The bath of a benchtop chiller is filled through an opening under a loose steel lid, and this part lets the user lift that lid with one hand. It sits in a hole of 85.9 x 28.9 mm in the middle of the 1 mm lid and must close it against dripping water; under the lid lies 6 mm of foam with a cut-out of 92 x 36 mm, and the space below is free to 46 mm under the lid. The lid weighs about 0.2 kg, liquid between −20 and 70 °C stands below it, the top is wiped with 70% ethanol, and 2,000 parts are needed a year.

The grip has to lift 2 N and plug a hole, so I make it a closed pocket, moulded in ABS. The pocket is 82 x 25 mm and 18.7 mm deep, enough for a row of fingertips. Its walls lean 1° to leave the mould, so the fingers hold by friction: at 0.3, they press with 2 / (2 x 0.3) = 3.3 N on each long wall. The 1.8 mm floor keeps drips out of the bath.

A rim of 92 x 36 mm laps the lid by at least 3 mm and hides the cut edge. Below it the body is 85.6 x 28.6 mm, 0.15 mm clear of the hole on each side. Two barbs, 20 mm wide, snap 0.45 mm under the sheet. They sit at the middle of the long walls, farthest from the stiff corners, where the wall gives most easily. Each barb is an undercut and costs a slide in the mould.

CAD program (build123d, mm):

```python
"""Lid grip."""

from build123d import *

SKIN = 1
DRAFT = 1
GRIP_W, GRIP_D, GRIP_RIM, GRIP_DEEP, GRIP_WALL = 92, 36, 2.5, 18, 1.8
POCKET_W, POCKET_D = 82, 25
CUT = Mode.SUBTRACT


def level(z):
    return Plane.XY.offset(z)


def side(x):
    """Sketches in y and z; faces right."""
    return Plane.YZ.offset(x)


def grip_form():
    with BuildPart() as form:
        with BuildSketch():
            RectangleRounded(GRIP_W, GRIP_D, 2.5)
        extrude(amount=GRIP_RIM, taper=DRAFT)
        fillet(form.faces().sort_by(Axis.Z)[-1].edges(), 1.2)
        with BuildSketch():
            RectangleRounded(POCKET_W + 2 * GRIP_WALL, POCKET_D + 2 * GRIP_WALL, 3)
        extrude(amount=-GRIP_DEEP, taper=DRAFT)
        with BuildSketch(side(0)):  # snap barbs behind the lid
            y = POCKET_D / 2 + GRIP_WALL
            Polygon((-y - 0.6, -SKIN - 0.1), (-y - 0.6, -SKIN - 0.6), (0.3 - y, -5), (y - 0.3, -5), (y + 0.6, -SKIN - 0.6), (y + 0.6, -SKIN - 0.1), align=None)
        extrude(amount=10, both=True)
    return form.part


def grip_pocket():
    with BuildPart() as pocket:
        with BuildSketch(level(GRIP_RIM)):
            RectangleRounded(POCKET_W, POCKET_D, 1.5)
        extrude(amount=GRIP_WALL - GRIP_DEEP - GRIP_RIM, taper=DRAFT)
    return pocket.part


with BuildPart() as grip:
    add(grip_form())
    add(grip_pocket(), mode=CUT)

result = grip.part
```
